The robot stands on one of these at a time, up to 1.6 kg, and the weight may wander to the toe.

Datum: x from the middle of the ankle roll servo's case, y backward from its ears' underside, z from the floor. The servo lies with its output forward. Its case fills |x| 20.2, z 10 to 30, y −8.5 to 27, or from −12 with its gear cover and collar, and it drops in from above. Its ears bear on y 0 from in front, with M2.5 holes at x ±24.75, z 15 and 25. Behind your sheet a tapped strip, 5 mm wide and 3 thick, takes each pair of screws. A link on its horn swings ahead of the ears and comes down to z 7.5. The servo's lead leaves one end of the case at y 25 to 27, in a boot 6.5 mm long, and the pitch servo's lead passes close to the outer ear as the foot rolls.

The ankle's pitch axis is at y −5.6; the sole must reach at least 40 mm ahead of it and behind it. Caps that hold your piece 1.5 mm off the floor will be made to fit its toe and heel. The servo stalls at 1.8 N·m. Left and right are alike: 100 a year.

A sole plate with something upright to hold four ear screws can be one folded blank. The plate is 94 by 40 mm and reaches 44 mm ahead of the pitch axis and 50 behind. Two uprights stand beside the case with 0.3 mm of gap and turn outward into ear tabs. At stall each tab takes 1.8 / 0.0495 = 36 N.

The sheet is 1.5 mm 5052. With all the weight on the toe, 15.7 N acts 49 mm ahead of the section between the front bend reliefs, which is 36.4 mm wide: 770 / 13.65 = 56 MPa, against a yield of 193. The plate's top is 3 mm above the floor, 4.5 below the swinging link.

The tabs are folded first, while the blank is flat, and then the uprights, over a die that stops short of the tabs. Once both uprights stand, 41 mm apart, a tab's die has no room between them. The ear holes just touch the tabs' bends, so they are drilled last, in a jig. The tabs' outer corners are rounded to 2 mm. The piece is symmetric and serves both legs.

The part in FreeCAD (millimetres):

```python
"""Foot. z = 0 is the plate's underside, 1.5 above the floor, and x = 0 its middle. y = 0 is the ankle's pitch axis, 5.6 ahead of the ears' underside."""

import FreeCAD as App
import Part
from FreeCAD import Vector
import math

SHEET = 1.5
BEND = 2 * SHEET  # outside radius
GAP = 0.3  # between a servo case and the sheet that is folded round it
RELIEF = 1.5  # width of the bend reliefs
RELIEF_DEPTH = BEND + 0.8
TAB_CORNER = 2  # ear tabs, which a lead passes
M25_CLEAR = 2.7


class STANDARD:
    length = 40.4
    width = 20
    pitch = 49.5
    rows = (-5, 5)
    horn_face = 16.6


EAR_REACH = 7
ANKLE_ROLL_Z = 20
HORN_SET = 11  # a horn's face to the other axis
ROLL_EAR_Y = STANDARD.horn_face - HORN_SET
FOOT_W, FOOT_FRONT, FOOT_BACK, FOOT_Z = 40, -44, 50, 1.5
UPRIGHT_BACK = 22.5


def folded(t, start, corner, end):
    """Section of a strip of thickness t with one square bend. Its outer face runs through the points."""
    a = (corner - start).normalize()
    b = (end - corner).normalize()
    inner, outer = t, 2 * t
    centre = corner + (b - a) * outer
    middle = (a - b) * math.sqrt(0.5)
    p1, p2 = centre - b * outer, centre + a * outer
    p3, p4 = end - a * t, centre + a * inner
    p5, p6 = centre - b * inner, start + b * t
    edges = [
        Part.LineSegment(start, p1).toShape(),
        Part.Arc(p1, centre + middle * outer, p2).toShape(),
        Part.LineSegment(p2, end).toShape(),
        Part.LineSegment(end, p3).toShape(),
        Part.LineSegment(p3, p4).toShape(),
        Part.Arc(p4, centre + middle * inner, p5).toShape(),
        Part.LineSegment(p5, p6).toShape(),
        Part.LineSegment(p6, start).toShape(),
    ]
    return Part.Face(Part.Wire(edges))


def span(x0, x1, y0, y1, z0, z1):
    """A box by its limits."""
    return Part.makeBox(x1 - x0, y1 - y0, z1 - z0, Vector(x0, y0, z0))


def short_edges(shape, x):
    """Edges at that x that are as long as the sheet is thick."""
    return [e for e in shape.Edges if abs(e.CenterOfMass.x - x) < 1e-4 and abs(e.Length - SHEET) < 1e-4]


drilled = True

inside = STANDARD.length / 2 + GAP
axis = ANKLE_ROLL_Z - FOOT_Z
low, high = axis - STANDARD.width / 2, axis + STANDARD.width / 2
flat = inside - SHEET

foot = span(0, FOOT_W / 2, FOOT_FRONT, FOOT_BACK, 0, SHEET)
foot = foot.makeFillet(1, short_edges(foot, FOOT_W / 2))
foot = foot.cut(span(flat, FOOT_W, ROLL_EAR_Y, UPRIGHT_BACK, 0, SHEET))
for y in (ROLL_EAR_Y - RELIEF, UPRIGHT_BACK):
    foot = foot.cut(span(flat + BEND - RELIEF_DEPTH, FOOT_W, y, y + RELIEF, 0, SHEET))

# upright
section = folded(
    SHEET,
    Vector(0, ROLL_EAR_Y, 0),
    Vector(inside + SHEET, ROLL_EAR_Y, 0),
    Vector(inside + SHEET, ROLL_EAR_Y, high),
)
upright = section.extrude(Vector(0, UPRIGHT_BACK - ROLL_EAR_Y, 0))
foot = foot.fuse(upright).removeSplitter()
foot = foot.cut(span(inside, inside + SHEET, ROLL_EAR_Y, ROLL_EAR_Y + BEND, low, high))
foot = foot.cut(span(inside, inside + SHEET, ROLL_EAR_Y, ROLL_EAR_Y + RELIEF_DEPTH, low - RELIEF, low))

# ear tab
section = folded(
    SHEET,
    Vector(inside, UPRIGHT_BACK, low),
    Vector(inside, ROLL_EAR_Y, low),
    Vector(inside + EAR_REACH + 0.5, ROLL_EAR_Y, low),
)
tab = section.extrude(Vector(0, 0, high - low))
foot = foot.fuse(tab).removeSplitter()
foot = foot.makeFillet(TAB_CORNER, short_edges(foot, inside + EAR_REACH + 0.5))

if drilled:  # the ear holes come after bending
    for y in STANDARD.rows:
        place = Vector(STANDARD.pitch / 2, ROLL_EAR_Y, axis + y)
        foot = foot.cut(Part.makeCylinder(M25_CLEAR / 2, SHEET, place, Vector(0, 1, 0)))

foot = foot.fuse(foot.mirror(Vector(0, 0, 0), Vector(1, 0, 0))).removeSplitter()

result = foot
Part.show(result)
```
